- One design holds the servo at both the elbow and the wrist of a small robot arm; 400 a year.
- Datum: the servo's output axis and the base of its case.
- Servo: case 40.5 x 20 mm, its middle 10.3 mm from the axis. The ears' undersides are 28 mm above the base, with M3 screws at 47.8 x 10.2 mm.
- Forearm: a flat foot, 14.5 mm to one side of the axis, with four M2 screws on a 17 mm circle. The circle's centre is 21.5 mm above the base. At the wrist it is level with the axis, at the elbow 20.6 mm along the case. The screws' ends reach 4 mm past the foot's face, toward the servo.
- Elbow only: a pivot screw on the output axis, behind the case. The bracket holds its M2.5 thread, and its shoulder ends 7.5 mm behind the base.
- At the elbow, the short end must turn within 30 mm of the axis.
- Torque: 3 N·m at stall.

Everything here is flat faces at right angles, so I fold it from 1.5 mm 5052 sheet, laser-cut with all its holes.

The base lies on the forearm's foot and stands 3 mm off the servo's side, which clears the 2.5 mm of nuts and screw ends. Two tabs rise in front to carry the ears. They stand 0.35 mm off each end of the case, so the servo drops between them. At stall the ears push and pull with 3 N·m / 47.8 mm = 63 N. That runs along the tabs but bends the base beside the foot, which needs a stall test.

A third flange closes the back, 4.5 mm behind the case, and takes a clinched nut for the pivot screw. It has two nut holes, and the base two joint patterns, mirrored about the servo's middle. So one piece fits elbow and wrist. Round reliefs keep the bends from tearing where the base runs on between the tabs. The short end turns within about 25 mm.

CAD program (build123d, mm):

```python
"""Servo bracket."""

from build123d import *

SIDES = (-1, 1)
SHEET = 1.5
BEND_R = SHEET
BEND_OUT = BEND_R + SHEET
RELIEF = 1.5
CLEAR = {2: 2.3, 2.5: 2.8, 3: 3.4, 4: 4.5}
CLINCH_HOLE = {2.5: 4.2, 3: 4.2, 4: 5.4}
SERVO_L = 40.5
SERVO_OFFSET = 10.3
SERVO_EAR_Z = 28
SERVO_HOLES = [(SERVO_OFFSET + i * 47.8 / 2, j * 10.2 / 2) for i in SIDES for j in SIDES]
PCD, PILOT = 17, 8
PATTERN = [(PCD / 2 * i, PCD / 2 * j) for i, j in ((1, 0), (0, 1), (-1, 0), (0, -1))]
SEAT = 14.5  # from a servo's axis to the face that its bracket stands on
TAB_IN = SERVO_L / 2 + 0.35
BRACKET_L, BRACKET_DROP, BRACKET_BACK, BRACKET_PATTERN, BRACKET_NOSE = 61.5, 12, 6, 21.5, 33.5


def flange(at, out, up, width, height):
    """Section of a right-angle flange, to be extruded by its width. at: the middle of the line where the bend starts, on the outer face."""
    with BuildSketch() as sketch:
        with BuildLine():
            RadiusArc((0, 0), (BEND_OUT, BEND_OUT), -BEND_OUT)
            Polyline((BEND_OUT, BEND_OUT), (BEND_OUT, height), (BEND_R, height), (BEND_R, BEND_OUT))
            RadiusArc((BEND_R, BEND_OUT), (0, SHEET), BEND_R)
            Line((0, SHEET), (0, 0))
        make_face()
    along = Vector(out).cross(Vector(up))
    return Plane(Vector(at) - along * width / 2, x_dir=out, z_dir=along) * sketch.sketch


def holes(plane, points, d):
    with BuildSketch(plane) as sketch:
        with Locations(*points):
            Circle(d / 2)
    return sketch.sketch


def joint_face(plane, screw, pilot=PILOT):
    """The pilot hole and four screw holes of an arm joint."""
    with BuildSketch(plane) as sketch:
        Circle(pilot / 2)
        with Locations(*PATTERN):
            Circle(screw / 2)
    return sketch.sketch


front, back, width = SERVO_EAR_Z - BEND_OUT, BEND_OUT - BRACKET_BACK, BRACKET_L / 2 - TAB_IN
base = Plane((SERVO_OFFSET, SHEET - SEAT, 0), x_dir=(1, 0, 0), z_dir=(0, -1, 0))
with BuildPart() as bracket:
    with BuildSketch(base) as plan:
        with Locations((0, back)):
            Rectangle(BRACKET_L, front - back, align=(Align.CENTER, Align.MIN))
            Rectangle(2 * (TAB_IN - RELIEF), BRACKET_NOSE - back, align=(Align.CENTER, Align.MIN))
        fillet(plan.vertices().group_by(Axis.Y)[0] + plan.vertices().group_by(Axis.Y)[-1], 2)
        with Locations((0, front)), GridLocations(2 * TAB_IN - RELIEF, 0, 2, 1):
            Circle(RELIEF / 2, mode=Mode.SUBTRACT)
    extrude(amount=SHEET)
    extrude(flange((SERVO_OFFSET, -SEAT, back), (0, 0, -1), (0, 1, 0), 2 * TAB_IN, SEAT + BRACKET_DROP), 2 * TAB_IN)
    for i in SIDES:
        extrude(flange((SERVO_OFFSET + i * (TAB_IN + width / 2), -SEAT, front), (0, 0, 1), (0, 1, 0), width, SEAT + BRACKET_DROP), width)
        extrude(joint_face(base.shift_origin(base.from_local_coords((i * SERVO_OFFSET, BRACKET_PATTERN))), CLEAR[2]), SHEET, mode=Mode.SUBTRACT)
    extrude(holes(Plane.XY.offset(SERVO_EAR_Z), SERVO_HOLES, CLEAR[3]), -SHEET, mode=Mode.SUBTRACT)
    extrude(holes(Plane.XY.offset(-BRACKET_BACK), [(0, 0), (2 * SERVO_OFFSET, 0)], CLINCH_HOLE[2.5]), SHEET, mode=Mode.SUBTRACT)

result = bracket.part
```
